An optical encoder stands on the back of a servo motor whose metal bracket nears 100 °C; its electronics bear 105 °C. This base joins the two. From the bracket's boss face, plus being rearwards, a 26.01 mm bore is free down to a bearing at -1.8, and M2.5 threads lie at radius 21 mm at 90°, 210° and 330°. The boss is 33 mm across, with arms 6.5 mm wide out to these threads; beside it the room is free down to -5.8. A 12 mm hub turns in the middle from -1.0 back. On the base lies a detector board, 0.8 mm thick, from 7 to 23 mm out along 0° and 14 mm wide. Two 1.25 mm holes, 8.8 mm out and 5.2 mm either side, position it; eight pins poke 0.7 mm through it, 20.3 mm out at 1.27 mm pitch. Three M2 screws from above, at radius 21 mm at 30°, 150° and 270°, reach down to -2.0. The cover leaves 50 mm across. We make 30,000 a year.

Metal here would carry the bracket's heat straight to the boards. PPS with 40% glass conducts little, stays stiff at 100 °C and moulds accurately, so the locating features come out of the tool.

The base is a 2 mm disc, 48 mm across. Below it, a 25.97 mm pilot enters the bracket's bore by 1.5 mm, so the encoder is centred on the shaft's own bearing seat and stays 0.3 mm off the bearing. The middle is open at 13.6 mm, which clears the turning hub by 0.8 mm.

Two 1.2 mm pegs take the detector board's holes, so it is placed without adjustment before it is glued. A window under the pin row keeps the pins off the plastic and lets the board lie flat.

Two millimetres is too little thread for the M2 screws. Three columns reach 2.5 mm down beside the bracket's boss, so each screw has 4 mm to hold in. Their holes are cored, then drilled and tapped in a jig.

The model, in FreeCAD:

```python
"""Encoder base. Of resin, which keeps the bracket's heat from the optics. Its pilot sits in the bearing's seat, and its pegs locate the detector."""

import math
import FreeCAD as App
import Part
from FreeCAD import Vector

THREADS = {2: (0.4, 1.6, 2.4), 2.5: (0.45, 2.05, 2.9), 3: (0.5, 2.5, 3.4), 4: (0.7, 3.3, 4.5)}
SPIGOT_PLAY = 0.03  # on the diameter, off the spigot
CORE_DRAFT = 4
REAR_BEARING = (10, 26, 8, 15.1)  # 6000, floats
BASE_SCREW_R = 21
BASE_ANGLES = (90, 210, 330)
BOSS_DRAFT = 3
BASE_D, BASE_T, BASE_BORE = 48, 2, 13.6
BASE_PILOT_L, BASE_PILOT_BORE, BASE_PILOT_EDGE = 1.5, 23, 0.2
BASE_COLUMN_L = 2.5
DETECTOR_T = 0.8
DETECTOR_PEGS = [(8.8, s * 5.2) for s in (-1, 1)]
DETECTOR_PEG_D = 1.2
HEADER_X = 20.3
HEADER_PINS = 8
HEADER_PITCH = 1.27
COLUMN_ANGLES, COLUMN_D = (30, 150, 270), 5.2


def polar(r, angle):
    return r * math.cos(math.radians(angle)), r * math.sin(math.radians(angle))


def slope(length, angle):
    return length * math.tan(math.radians(angle))


def half_section(*points):
    """The (radius, z) outline of a round feature."""
    corners = [Vector(r, 0, z) for r, z in points]
    return Part.Face(Part.makePolygon(corners + corners[:1]))


def oblong(start, end, width, z, corner=1.0):
    y = width / 2
    up = Vector(0, 0, 1)
    return Part.Wire([
        Part.makeLine(Vector(start + corner, -y, z), Vector(end - corner, -y, z)),
        Part.makeCircle(corner, Vector(end - corner, corner - y, z), up, 270, 360),
        Part.makeLine(Vector(end, corner - y, z), Vector(end, y - corner, z)),
        Part.makeCircle(corner, Vector(end - corner, y - corner, z), up, 0, 90),
        Part.makeLine(Vector(end - corner, y, z), Vector(start + corner, y, z)),
        Part.makeCircle(corner, Vector(start + corner, y - corner, z), up, 90, 180),
        Part.makeLine(Vector(start, y - corner, z), Vector(start, corner - y, z)),
        Part.makeCircle(corner, Vector(start + corner, corner - y, z), up, 180, 270),
    ])


def header_window(top):
    """Keeps the header's pins off the base."""
    start, end, width = HEADER_X - 1.6, HEADER_X + 1.6, HEADER_PINS * HEADER_PITCH + 2
    inset = slope(top + BASE_PILOT_L, CORE_DRAFT)
    wide = oblong(start, end, width, top)
    narrow = oblong(start + inset, end - inset, width - 2 * inset, -BASE_PILOT_L, 1.0 - inset)
    return Part.makeLoft([narrow, wide], True, True)


def through_hole(radius, x, y):
    return Part.makeCylinder(radius, BASE_COLUMN_L + BASE_T + 2, Vector(x, y, -BASE_COLUMN_L - 1))


rim, pilot, bore, c = BASE_D / 2, (REAR_BEARING[1] - SPIGOT_PLAY) / 2, BASE_BORE / 2, BASE_PILOT_EDGE
section = half_section((bore, 0), (BASE_PILOT_BORE / 2 - 0.3, 0), (BASE_PILOT_BORE / 2, -BASE_PILOT_L), (pilot - c, -BASE_PILOT_L), (pilot, c - BASE_PILOT_L), (pilot, 0),
                       (rim - slope(BASE_T, BOSS_DRAFT), 0), (rim, BASE_T), (bore, BASE_T))
base = section.revolve(Vector(0, 0, 0), Vector(0, 0, 1), 360)
base = base.cut(header_window(BASE_T + 1))

pegs = [Part.makeCylinder(DETECTOR_PEG_D / 2, DETECTOR_T, Vector(x, y, BASE_T)) for x, y in DETECTOR_PEGS]
base = base.multiFuse(pegs).removeSplitter()
base = base.makeChamfer(c, [e for e in base.Edges if e.CenterOfMass.z > BASE_T + DETECTOR_T - 0.01])

columns = [
    Part.makeCone(COLUMN_D / 2 - slope(BASE_COLUMN_L, BOSS_DRAFT), COLUMN_D / 2, BASE_COLUMN_L, Vector(*polar(BASE_SCREW_R, a), -BASE_COLUMN_L))
    for a in COLUMN_ANGLES
]
base = base.multiFuse(columns).removeSplitter()

holes = [through_hole(THREADS[2.5][2] / 2, *polar(BASE_SCREW_R, a)) for a in BASE_ANGLES]
holes += [through_hole(1, *polar(BASE_SCREW_R, a)) for a in COLUMN_ANGLES]
base = base.cut(Part.makeCompound(holes))

result = base
Part.show(result)
```
